Inside a robot's elbow joint, a plate separates the greased gear from the motor and carries the rear bearing of the motor shaft. Heights are from the joint's output face.

- The gear's back face is at 47 mm, and the motor's windings start at 51.5 mm.
- Plate and gear share a 110 mm housing bore. Twelve M4 screws on a 102 mm circle clamp both to the housing, the first at 15°.
- Bearing: 35 × 47 × 7 mm. Shaft seal: 35 × 42 × 4 mm, on the motor side of it.
- The gear is hollow to 62 mm across behind 25 mm.
- An O-ring, 90 × 1.5 mm, seals against the gear's face.
- In a brake stop 263 N m pass through the clamped faces.
- The shaft must run freely between this bearing and one at the front.
- 800 a year.

Bearing and seal together need 11 mm, but only 4.5 mm are free between gear and windings. The plate is 4 mm thick, and its hub reaches 7.5 mm forward into the gear's hollow, where the bearing costs no length. The hub is 51 mm across, with a wall of about 2 mm.

Two bearings in separate parts never line up by themselves. The rim therefore has 0.06 mm of radial play in the housing: the plate centres itself while the rotor is turned, and then the screws are tightened. The bearing slides in with 0.024 mm of clearance and is held by retaining compound, so pressing can't distort it.

The O-ring's groove is 1.1 mm deep and squeezes the cord by a quarter. In a brake stop each screw's share is 263 / 0.051 / 12 = 430 N, carried by friction.

It is turned from 6061-T6, with bearing and seal seats cut in one chucking so that they are concentric.

The part in build123d (millimetres):

```python
"""Medium bearing plate."""

import math
from collections import namedtuple
from types import SimpleNamespace as Sizes
from build123d import *

SHOULDER_Z = 165.2
WRIST = 106
BASE_HIGH = 62
SHOULDER_NECK = 78
WRIST_NECK = 48
ELBOW_FACE = 99
CLEAR = {2: 2.4, 3: 3.4, 4: 4.5, 5: 5.5, 6: 6.6, 8: 9, 10: 11}
SINK = {3: 6, 4: 7.6, 5: 9.2, 6: 11, 8: 14, 10: 17.5}
LEAD = 0.5
EASY = 0.06
Port = namedtuple("Port", "r collar spigot throat high ring screw screw_z screw_long count first")
LARGE_PORT = Port(74, 71, 66, 58, 22, 8, 5, 14.5, 12, 18, 5)
MEDIUM_PORT = Port(59, 56, 52, 44, 17, 6, 4, 11, 10, 18, 5)
SMALL_PORT = Port(43, 40, 37, 30.5, 12, 4, 3, 7.5, 10, 16, 11.25)
LARGE_REAR = Sizes(name="Large", shaft_bore=13.5, tube_r=12.5, tube_bore=11, ratchet_seat=16, flats=30.5, groove_r=15.15, clip=1.5, ledge_r=41.3,
                   root_r=21.5, tooth_r=45.2, arm=11, magnet_r=28, track_r=24.3, poles=64, pillar_r=50, board_r=54, notch_x=42, tie_x=-15, bridge_x=(-23, 13), bridge_y=-50.5)
SMALL_REAR = Sizes(name="Small", shaft_bore=9, tube_r=8.5, tube_bore=7, ratchet_seat=11, flats=20.6, groove_r=10.5, clip=1.2, ledge_r=28.8,
                   root_r=15, tooth_r=32.7, arm=8, magnet_r=17.25, track_r=13.5, poles=32, pillar_r=36.5, board_r=39.5, notch_x=28, tie_x=-11, bridge_x=(-16, 11), bridge_y=-36)
BOARD = 1.6
ENCODER_Z = 15
BOARD_SPACER = 8
DRIVE_Z = ENCODER_Z + BOARD + BOARD_SPACER
for rear in (LARGE_REAR, SMALL_REAR):
    rear.recess_r, rear.rod_r, rear.pin_r = rear.tooth_r + 1.5, rear.tooth_r + 1.7, rear.tooth_r + 2.3
    rear.tube_seat, rear.tube_hub = rear.tube_r - 0.5, rear.tube_r + 1.5
LARGE = Sizes(name="Large", port=LARGE_PORT, rear=LARGE_REAR, r=75, top_r=70, long=195, neck_z=SHOULDER_Z - BASE_HIGH, rim_low=120.5, rim_high=181, rim=2.9, room_x=-1.8, band=25,
              gear=32, ratio=120, gear_r=71, gear_screws_r=66, spline_r=55, spline_screws_r=50, pitch_r=40.6, spline_long=14, ring_z=28.5, gear_end=60, plate=5, long_screw=45, spline_screw=12, spline_count=12,
              bearing="6808", shaft_r=20, cam_fit=0.016, bearing_r=26, washer_leaf=0.65, front_z=14, seal_r=23.5, cord=1.5, front_o=86, rear_o=118,
              stator_r=57.5, gap_r=35, stack=22, turns=7, deck=119, window=(32, 88, 150), tie_post=40, cap_spacer=40, rated=280, peak=450, speed=120, slip=4.7, arms=4, clutch_leaf=1.2)
MEDIUM = Sizes(name="Medium", port=MEDIUM_PORT, rear=LARGE_REAR, r=61, top_r=58, long=156, neck_z=SHOULDER_NECK + LARGE.neck_z - ELBOW_FACE, rim_low=93.5, rim_high=142.5, rim=2.6, room_x=-1.1, band=21,
               gear=25, ratio=100, gear_r=55, gear_screws_r=51, spline_r=42.5, spline_screws_r=38.5, pitch_r=31.7, spline_long=10, ring_z=22.5, gear_end=47, plate=4, long_screw=35, spline_screw=12, spline_count=12,
               bearing="6807", shaft_r=17.5, cam_fit=0.016, bearing_r=23.5, washer_leaf=0.5, front_z=9, seal_r=21, cord=1.5, front_o=66, rear_o=90,
               stator_r=42.5, gap_r=26, stack=22, turns=5, deck=89, window=(28, 68, 118), tie_post=8, cap_spacer=30, rated=140, peak=200, speed=180, slip=2.6, arms=2, clutch_leaf=0.8)
SMALL = Sizes(name="Small", port=SMALL_PORT, rear=SMALL_REAR, r=45, top_r=43, long=117, neck_z=WRIST - WRIST_NECK, rim_low=63.5, rim_high=104.5, rim=2.45, room_x=-0.7, band=15,
              gear=17, ratio=100, gear_r=40, gear_screws_r=37, spline_r=30, spline_screws_r=27, pitch_r=21.6, spline_long=9, ring_z=16.5, gear_end=36, plate=3, long_screw=30, spline_screw=8, spline_count=8,
              bearing="6805", shaft_r=12.5, cam_fit=0.013, bearing_r=18.5, washer_leaf=0.35, front_z=5.5, seal_r=16, cord=1, front_o=46, rear_o=65,
              stator_r=30, gap_r=18, stack=12, turns=2.5, deck=61.5, window=(20, 49, 82), tie_post=20, cap_spacer=20, rated=39, peak=54, speed=180, slip=0.8, arms=4, clutch_leaf=0.5)
BEARING_WIDE = 7
SEAL_WIDE = 4
GEAR_SCREWS = 12
PILOT = 2
for size in (LARGE, MEDIUM, SMALL):
    size.mouth = size.port.high + 0.5
    size.spline_z = size.port.high - PILOT
    size.spline_end = size.spline_z + size.spline_long
    size.front_end = size.front_z + BEARING_WIDE
    size.plate_end = size.gear_end + size.plate
    size.rear_z = size.plate_end - SEAL_WIDE - BEARING_WIDE - 0.5
    size.stack_z = size.plate_end + 0.5 + size.turns
    size.stack_end = size.stack_z + size.stack
    size.room_r = size.top_r - 2
    size.cap_ring_z = size.deck + DRIVE_Z + BOARD + size.cap_spacer
    size.cap_screws_r = size.top_r - 6.5
Bore = namedtuple("Bore", "at along d depth kind sink pitch", defaults=("drill", None, None))
UP = (0, 0, 1)


def polar(r, angle, z=0):
    return r * math.cos(math.radians(angle)), r * math.sin(math.radians(angle)), z


def around(count, first=0):
    return [first + 360 * k / count for k in range(count)]


def clearance(at, along, screw, depth, sunk=0):
    """A hole that a screw passes, with a counterbore if its head is sunk."""
    return Bore(at, along, CLEAR[screw], depth, "through", (SINK[screw], sunk) if sunk else None)


def drill(holes):
    """Cuts holes into the part being built. A blind thread is drilled three pitches deeper."""
    cutters = []
    for hole in holes:
        r, steps = hole.d / 2, [(hole.d / 2, 0)]
        if "cone" in hole.kind:
            steps = [(hole.sink[0] / 2, 0), (r, hole.sink[0] / 2 - r)]
        elif hole.sink:
            steps = [(hole.sink[0] / 2, 0), (hole.sink[0] / 2, hole.sink[1]), (r, hole.sink[1])]
        steps += [(r, hole.depth)]
        if hole.kind == "tap":
            steps += [(r - hole.pitch / 2, hole.depth), (r - hole.pitch / 2, hole.depth + 3 * hole.pitch)]
        half = Face(Wire.make_polygon([(x, 0, z) for x, z in [(0, 0), *steps, (0, steps[-1][1])]]))
        cutters.append(Plane(hole.at, z_dir=hole.along) * Rot(Z=17) * Solid.revolve(half, 360, Axis.Z))
    add(cutters, mode=Mode.SUBTRACT)


def chamfered(corners):
    """An outline in which a corner (x, y, c) is broken by c."""
    points = []
    for before, (x, y, *broken), after in zip(corners[-1:] + corners, corners, corners[1:] + corners[:1]):
        for other in (before, after) if broken else ():
            step = broken[0] / math.dist((x, y), other[:2])
            points.append((x + (other[0] - x) * step, y + (other[1] - y) * step))
        points += [] if broken else [(x, y)]
    return points


def spin(corners, mode=Mode.ADD, on=Plane.XY):
    """Revolves an outline of (radius, height) about the normal of a plane."""
    with BuildSketch(Plane(on.origin, on.x_dir, -on.y_dir)) as half:
        Polygon(*chamfered(corners), align=None)
    revolve(half.sketch.faces(), Axis(on.origin, on.z_dir), mode=mode)


def ring(inner, outer, low, high, broken=0):
    return [(r, z, broken) if broken and r else (r, z) for r, z in ((inner, low), (outer, low), (outer, high), (inner, high))]


def o_groove(cord, bore):
    """A face groove that squeezes its O-ring by a quarter: inner radius, outer radius, depth."""
    middle = (bore + cord) / 2
    return middle - 0.75 * cord, middle + 0.75 * cord, 0.75 * cord


def bearing_plate_outline(size):
    """It finds its centre when the rotor is turned, before the long screws are tightened. The bearing slides in, and retaining compound holds it."""
    seat, shoulder = size.bearing_r + 0.012, size.rear_z + BEARING_WIDE
    return [(seat, size.rear_z, 0.3), (size.bearing_r + 2, size.rear_z, 0.3), (size.bearing_r + 2, size.gear_end), (size.gear_r - EASY, size.gear_end, 0.3),
            (size.gear_r - EASY, size.plate_end, LEAD), (size.seal_r, size.plate_end, LEAD), (size.seal_r, shoulder), (seat, shoulder)]


def gear_holes(size, low, high):
    return [clearance(polar(size.gear_screws_r, a, low), UP, size.port.screw, high - low) for a in around(GEAR_SCREWS, 15)]


size = MEDIUM

inner, outer, deep = o_groove(size.cord, size.rear_o)
with BuildPart() as piece:
    spin(bearing_plate_outline(size))
    spin(ring(inner, outer, size.gear_end, size.gear_end + deep), Mode.SUBTRACT)
    drill(gear_holes(size, size.gear_end, size.plate_end))

result = piece.part
```
